An adsorption column for fuel analysis has three fused sections. The middle one holds silica gel and passes the sample from the filling section to a fine measuring tube.

Heights run from its upper end.

- Above: a borosilicate tube of 12 mm outside and 2 mm bore.
- Below, at -190 mm: a borosilicate tube of 7 mm outside and 1.62 mm bore.
- Gel bore between them: 5 mm, by the test standard.
- Two soft damping pads, 12.7 mm high and centred at -155 mm, press on it from both sides. Their backs are 22.5 mm apart, and each is 6.35 mm thick when free, to be squeezed by 15 to 20%.
- For removal the column is lifted 15 mm and drawn forward; its top then passes a 13 mm gate.
- Loads: 450 kPa inside; shaking of 0.3 mm at up to 43 Hz, with 15 N.
- Petrol, alcohol, acetone and water pass through.
- Yearly need: 400.

Both neighbours are glass and are fused on, so this section is borosilicate 3.3 too, shaped on a glass lathe and annealed.

The outside stays at 12 mm down to -170 mm. That matches the tube above without a step, passes the 13 mm gate, and squeezes each pad to (22.5 - 12) / 2 = 5.25 mm, or by 17%. It also stiffens the shaken column: with a 5 mm bore, (12⁴ - 5⁴) / (7⁴ - 1.62⁴) makes it about eight times as stiff as the measuring tube.

Inside, the bore opens from 2 to 5 mm over the first 6 mm. Over the last 20 mm it narrows from 5 to 1.62 mm, at about 5° to the axis, so that gel runs into the fine bore and finds no ledge to bridge on. The outside narrows from 12 to 7 mm over the same 20 mm, which avoids a sudden change of stiffness where the thin tube begins.

CAD program (build123d, mm):

```python
"""Separator. z = 0 is its upper end"""

from build123d import *

NECK_R = 6
NECK_BORE = 2
SEPARATOR_BORE = 5
NECK_END = 170
SEPARATOR_END = 360
ANALYSER_D = 7
ANALYSER_BORE = 1.62
SEPARATOR_TAPER, SEPARATOR_FLARE = 20, 6


def turned(points):
    """Half section of a round piece from (radius, z); (r, z, rm, zm) is an arc through rm, zm."""
    with BuildSketch(Plane.XZ) as sketch:
        with BuildLine():
            for a, b in zip(points, points[1:] + points[:1]):
                ThreePointArc(a[:2], b[2:], b[:2]) if len(b) == 4 else Line(a[:2], b)
        make_face()
    return sketch.sketch


CUT = Mode.SUBTRACT


def separator_profile():
    length, bore = SEPARATOR_END - NECK_END, SEPARATOR_BORE / 2
    return ([(ANALYSER_D / 2, -length), (NECK_R, SEPARATOR_TAPER - length), (NECK_R, 0)],
            [(ANALYSER_BORE / 2, -length), (bore, SEPARATOR_TAPER - length), (bore, -SEPARATOR_FLARE), (NECK_BORE / 2, 0)])


def to_axis(profile):
    return turned([(0, profile[0][1]), *profile, (0, profile[-1][1])])


outside, bore = separator_profile()
with BuildPart() as separator:
    revolve(to_axis(outside), Axis.Z)
    revolve(to_axis(bore), Axis.Z, mode=CUT)

result = separator.part
```
